Our radiator's top water box is a steel channel, open at both ends. Each end needs a closure that also ties the radiator to its side frame. That makes 120 a year.

Take the upper face of the core's tube plate as zero height and the middle of its width as zero across.

- **Tube plate:** steel, 380 mm wide, 12 mm thick, flush with the channel's end.
- **Channel:** 290 mm wide and 175 mm high outside, 6 mm wall.
- **Side frame:** a 5 mm web lies flat against the closure's outside, with holes for M10 x 20 bolts 165 mm to either side, 80 mm up. The bolts go in from outside, and nothing can be held behind them.

Inside is hot water and glycol at 1 bar. Core, boxes and coolant, about 1.4 t by estimate, hang on eight such bolts. A 2 g transport shock puts 1,400 x 2 x 9.81 / 8 = 3.4 kN across each.

A flat plate closes the box and reaches the bolts: 380 x 187 x 8 mm, laser-cut from S235, which welds to the steel box and tube plate.

It reaches 12 mm below zero and so covers the tube plate's end as well. One weld all round then seals box, tube plate and closure where they meet.

The plate is as wide as the tube plate, which leaves an ear of 45 mm on each side of the box. The M10 threads sit in these ears, outside the water, so a bolt that comes through the plate cannot cause a leak. The bolt's end still passes 15 mm from the box wall.

The 8 mm thickness serves the threads more than the pressure. The shock presses on them with 3,400 / (10 x 8) = 43 MPa. At 1 bar the free field of 278 x 169 mm sees about 0.53 x 0.1 x 169² / 8² = 24 MPa, even if its edges could tilt.

The part in CadQuery (millimetres):

```python
"""Tall water box end."""

import cadquery as cq

FLOOR_BOLT = (10, 20)
HEADER = (380, 1960, 12)
TOP_BOX_HIGH = 175
BOX_CAP = 8
CAP_BOLTS = [(-165, 80), (165, 80)]

high = TOP_BOX_HIGH

part = (
    cq.Workplane("XY", origin=(0, 0, -HEADER[2]))
    .box(HEADER[0], BOX_CAP, HEADER[2] + high, centered=(True, False, False))
)
holes = (
    cq.Workplane("XZ")
    .pushPoints(CAP_BOLTS)
    .circle(FLOOR_BOLT[0] / 2)
    .extrude(-BOX_CAP)
)

result = part.cut(holes)
```
